- Closes the open end of a cross member in the welded base of a table sculpture, so that the end looks solid and has no sharp hollow.
- Neighbour: rectangular steel tube, 40 × 15 mm outside, wall 1.2 mm, outer corners of 2 mm radius. The part sits inside the tube, flush with its sawn end.
- It becomes part of the welded frame, which is chemically blackened afterwards.
- Carries no load beyond knocks in transport. Dry indoor use.
- Air in the tube must be able to escape while the last end is being closed.
- Four are needed, once.

The tube's opening is 40 − 2.4 = 37.6 mm by 12.6 mm. I cut a plate of 37.2 × 12.2, which leaves 0.2 mm all round: it drops in by hand, and a small flat bead along the seam bridges the gap. Its corners have a radius of 1 mm, to pass the tube's inner corners of 0.8.

It is laser-cut from S235, the same steel as a usual welded tube, so it takes the weld and the blackening alike. At 2 mm it is thicker than the tube's wall and doesn't burn away at the edge before the wall melts.

A half-round notch of 1.5 mm radius in one short edge is the vent. The welder leaves that spot open, and hot air gets out there instead of blowing through the last of the seam. Being on the edge, it leaves the middle of the face plain. The notch is still open when the frame is blackened, so the frame must not go into a bath: the tube would fill through the notch, and what can't be rinsed out would seep back and rust the end. Plug the notches and wipe a cold blackening solution on instead.

The part in FreeCAD (millimetres):

```python
"""Member end."""

import FreeCAD as App
import Part
from FreeCAD import Vector

TUBE_H = 15
TUBE_WALL = 1.2
WIDE = 40
PLATE_T, PLATE_PLAY, PLATE_VENT = 2, 0.4, 3  # plates welded into the tubes' ends


def end_plate(width):
    length = width - 2 * TUBE_WALL - PLATE_PLAY
    height = TUBE_H - 2 * TUBE_WALL - PLATE_PLAY
    plate = Part.makeBox(length, height, PLATE_T, Vector(-length / 2, -height / 2, 0))
    corners = [e for e in plate.Edges if e.BoundBox.ZLength > PLATE_T / 2]
    plate = plate.makeFillet(1, corners)
    vent = Part.makeCylinder(PLATE_VENT / 2, PLATE_T + 2, Vector(length / 2, 0, -1))
    return plate.cut(vent)


result = end_plate(WIDE)
Part.show(result)
```
